If a laser machine's carriage overruns, a hydraulic damper at each end of its beam must catch it, and this piece holds the damper. The damper has an M14 x 1.5 thread, a body 90 mm long and a 20 mm stroke. It is rated for 25 J and must take 20 J. It meets the edge of the carriage's deck, which lies 25 to 40 mm above the beam's top. That top is an aluminium wall 10 mm thick. A folded cover passes 42 mm above it and must not be touched. The surroundings are dry and indoors. Each machine has two, which makes 120 a year.

The mean force is 20 J / 0.02 m = 1000 N. The damper's axis goes 30 mm above the beam, so that it meets the deck's edge.

A length of 40 x 40 x 8 mm angle in 6061-T6 gives both the foot and the upright, and stays 2 mm below the cover. Sawn 35 mm wide, the upright is weakest just above the foot: 1000 × 22 / (35 × 8² / 6) = 59 MPa, about a fifth of yield. A damper that bottoms loads it harder.

The upright is tapped M14 x 1.5, so the damper can be screwed in or out and locked with a nut. Only 3 mm of metal remains above the thread, but the bending there is small. The foot runs back, away from the carriage, and has two 6.6 mm holes for M6 screws. They sit under the damper's body, so the angle is screwed down before the damper goes in.

The model, in FreeCAD:

```python
"""Carriage stop."""

import FreeCAD as App
import Part
from FreeCAD import Vector

UP = Vector(0, 0, 1)
RIGHT = Vector(1, 0, 0)
CLEARANCE = {3: 3.4, 4: 4.5, 4.2: 4.5, 5: 5.5, 6: 6.6, 8: 9}

STOP_WIDE = 35
angle = 40
wall = 8
height = 30
thread = 14
screw_d = 6
screw_length = 20
screw_seats = [Vector(x, 0, wall) for x in (-16, -31)]


def drill(point, way, d, depth):
    return Part.makeCylinder(d / 2, depth, point, -way)


base = Part.makeBox(angle, STOP_WIDE, wall, Vector(-angle, -STOP_WIDE / 2, 0))
upright = Part.makeBox(wall, STOP_WIDE, angle, Vector(-wall, -STOP_WIDE / 2, 0))
part = base.fuse(upright).removeSplitter()

holes = [drill(p, UP, CLEARANCE[screw_d], screw_length) for p in screw_seats]
holes.append(drill(Vector(0, 0, height), RIGHT, thread, wall))

result = part.cut(holes).removeSplitter()
Part.show(result)
```
